A floor track comes in two halves, bolted together at each hire. Each half ends in a cross tube, and the two tubes meet face to face. This part sits inside one of them and receives the bolts.
- Tube: 80 x 80 mm outside, 2 mm wall, 370 mm long; its ends are closed once the track is welded.
- Two M10 bolts, 110 mm either side of the tube's middle and at mid-height, come through 10.5 mm holes in both walls.
- Each bolt reaches 14 mm past the inner face of the wall.
- Nobody can hold a nut inside.
- The joint stays level under a trolley wheel of 0.56 kN, and is undone many times.
- 200 a year.

A 2 mm wall holds little more than one turn of an M10 thread, so the threads need metal of their own. A 40 x 10 mm flat bar in S235 gives each bolt 10 mm of thread, one full diameter, and the bolt's end still comes through by 4 mm.

One bar with both threads beats two loose nuts: it cannot turn, and it sets the 220 mm pitch in one drilling. It also spreads the bolts' pull along the thin wall. It is welded in place before the tube's ends are closed, because afterwards it can't be reached.

The length is 360 mm, 5 mm short of the tube at each end, so it stays clear of the welds to the beams. At 40 mm wide it slides easily into the 76 mm opening. The bar is sawn, drilled and tapped.

The part in build123d (millimetres):

```python
"""Splice bar."""

from build123d import *

STANDING = (Align.CENTER, Align.CENTER, Align.MIN)
TRACK_TUBE = 80
GAUGE = 450
TIE_L = GAUGE - TRACK_TUBE
SPLICE_BAR = (40, 10)
SPLICE_X = 110


def both_halves(half):
    return [*half, *[(-x, y) for x, y in reversed(half)]]


def holes(diameter, places, depth=None):
    with Locations(*places):
        Hole(diameter / 2, depth)


with BuildPart() as bar:
    Box(TIE_L - 10, *SPLICE_BAR, align=STANDING)
    holes(10, both_halves([(SPLICE_X, 0)]))

result = bar.part
```
